A kindergarten robot has a shelf at its waist where children lay their hands. This part is the shelf's visible underside. Datum: the shelf's centre, on top of the steel deck that carries it.
- Above, it meets the tray's edge: a rounded rectangle 360 mm wide and 368 mm long with 82 mm corners, 56.5 mm up.
- Below, it lies on the deck. Two M4 screws go down at x ±40, 138 mm behind the centre.
- Through it rise a 60 × 40 mm mast centred 72 mm behind, a 31 mm cable grommet 111 mm behind, and two nuts at x ±40, 54 mm ahead.
- A child may pull with 100 N on a bottle holder fixed to the shelf's side.
- Children touch it; it is wiped with disinfectant. 300 a year.

Tray and bowl together make a closed, stiff box, so neither needs ribs. That suits vacuum forming in ABS, whose single tool is affordable at 300 a year. The sheet stretches to about 1.47 times its area, so it must start 4.5 mm thick to leave a wall of 3 mm on average.

It is formed upside down. The upper wall leans 3 degrees so that it leaves the tool. Below that it sweeps in to a flat floor, with rounds where small heads and hands come near. The floor lies flat on the deck, and the two screws pass through 4.5 mm holes in it.

One routed window, 108 × 190 mm with 8 mm corners, clears mast, grommet and both nuts together. It reaches from 62 mm ahead of the centre to 128 mm behind, which still leaves floor round the screws. The top edge is trimmed level, 0.15 mm short of the tray, as room for the adhesive.

CAD program (CadQuery, mm):

```python
"""Shelf bowl. The origin is under the shelf's centre on the room's floor, 620 below the top of the deck; y points back and z up."""

import math
import cadquery as cq

WALL = 3  # formed ABS shells
RUN_OUT = 8  # the formed surface runs this far past a trim line
FORMED = 0.1  # left beside a formed wall, which comes out a little full
WAIST_Z = 620
SHELF_Y = -42
SHELF_SEAM = 676.5
BOWL = [(SHELF_SEAM + RUN_OUT, 180, 184, 82, 82, 0), (646, 178, 182, 80, 80, 20), (WAIST_Z + FORMED, 152, 160, 60, 60, 14), (WAIST_Z + FORMED, 136, 144, 46, 46, 0)]
CLEAR = {3: 3.4, 4: 4.5, 5: 5.5, 6: 6.6, 8: 9, 10: 10.5}  # clearance holes
BOND = 0.15  # room for the adhesive between the top edge and the tray
DECK_SCREWS = (40, 96)


def mix(a, b, t):
    return tuple(p + (q - p) * t for p, q in zip(a, b))


def bezier(points, t):
    while len(points) > 1:
        points = [mix(a, b, t) for a, b in zip(points, points[1:])]
    return points[0]


def blended(rows):
    """The runs of a profile through rows: straights, and a round at each inner row as long as its last size says."""
    sizes, runs = [r[:-1] for r in rows], []
    here = sizes[0]
    for k in range(1, len(rows)):
        a, b = sizes[k - 1], sizes[k]
        length = math.hypot(a[0] - b[0], max(abs(a[1] - b[1]), abs(a[2] - b[2])))
        leave, reach = (r[-1] / max(length, rows[k - 1][-1] + rows[k][-1]) for r in (rows[k - 1], rows[k]))
        begin, end = mix(a, b, leave), mix(b, a, reach)
        if leave:
            runs.append([here, mix(here, a, 0.6), mix(begin, a, 0.6), begin])
        if leave + reach < 0.999:
            runs.append([begin, end])
        here = end
    return runs


def curves(ring):
    return [cq.Edge.makeBezier(ring[i:i + 4]) for i in range(0, len(ring) - 1, 3)]


def lofted(outline, spans, rows, wall=0.0):
    """A smooth solid through the closed rings outline(u, *row), u from 0 to spans, less wall all over. Both ends are flat; the last one has its wall too."""
    runs = blended(rows)

    def spot(u, v):
        k = min(max(int(v), 0), len(runs) - 1)
        return cq.Vector(*outline(u, *bezier(runs[k], v - k)))

    def skin(u, v, e=1e-7):
        if not wall:
            return spot(u, v)
        across, along = spot(u + e, v) - spot(u - e, v), spot(u, v + e) - spot(u, v - e)
        return spot(u, v) - across.cross(along).normalized() * wall

    def handles(count, step=0.004):
        return [[(k, 1)] if i == 0 else [(k, 1 - 1 / 3 / step), (k + i * step, 1 / 3 / step)] for k in range(count + 1) for i in (-1, 0, 1)][1:-1]

    net = [[sum((skin(u, v) * (p * q) for u, p in across for v, q in along), cq.Vector()) for across in handles(spans)] for along in handles(len(runs))]
    for ring in net:
        ring[-1] = ring[0]
    for k, z in ((0, rows[0][0]), (-1, rows[-1][0] + wall)):
        net[k] = [cq.Vector(p.x, p.y, z) for p in net[k]]

    faces = [cq.Face.makeFromWires(cq.Wire.assembleEdges(curves(ring))) for ring in (net[0], net[-1])]
    for j, run in enumerate(runs):
        rings = net[3 * j:3 * j + 4]
        if len(run) == 2:
            faces += [cq.Face.makeRuledSurface(a, b) for a, b in zip(curves(rings[0]), curves(rings[-1]))]
        else:
            columns = [[p.toTuple() for p in column] for column in zip(*rings)]
            sections = [[cq.Vector(*bezier(column, i / 8)) for column in columns] for i in range(9)]
            band = cq.Solid.makeLoft([cq.Wire.assembleEdges(curves(section)) for section in sections])
            faces += [face for face in band.Faces() if face.geomType() != "PLANE"]
    return cq.Solid.makeSolid(cq.Shell.makeShell(faces))


def oblong(u, a, b, ra, rb, full=0.56):
    """A point on a rectangle 2a x 2b with corners ra x rb: each side is one span and each corner is one."""
    turn, t = divmod(u % 8, 2)
    if turn % 2:
        a, b, ra, rb = b, a, rb, ra
    x, y = (a, (b - rb) * (2 * t - 1)) if t < 1 else bezier([(a, b - rb), (a, b - rb + full * rb), (a - ra + full * ra, b), (a - ra, b)], t - 1)
    return [(x, y), (-y, x), (-x, -y), (y, -x)][int(turn) % 4]


def bowl_body(wall):
    return cq.Workplane(obj=lofted(lambda u, z, *ring: (*oblong(-u, *ring), z), 8, BOWL, wall))


def pair(x, *rest):
    return [(-x, *rest), (x, *rest)]


box = (
    cq.Workplane("XY", origin=(0, 0, WAIST_Z - 5))
    .rect(400, 400)
    .extrude(SHELF_SEAM - BOND - (WAIST_Z - 5))
)

# window over the deck
window = (
    cq.Workplane("XY", origin=(0, -9 - SHELF_Y, WAIST_Z - 1))
    .rect(108, 190)
    .extrude(6)
    .edges("|Z")
    .fillet(8)
)

holes = (
    cq.Workplane("XY", origin=(0, -SHELF_Y, WAIST_Z))
    .pushPoints(pair(*DECK_SCREWS))
    .circle(CLEAR[4] / 2)
    .extrude(2 * WALL, both=True)
)

result = (
    bowl_body(0)
    .intersect(box, clean=False)
    .cut(bowl_body(WALL), clean=False)
    .cut(window, clean=False)
    .cut(holes, clean=False)
)
```
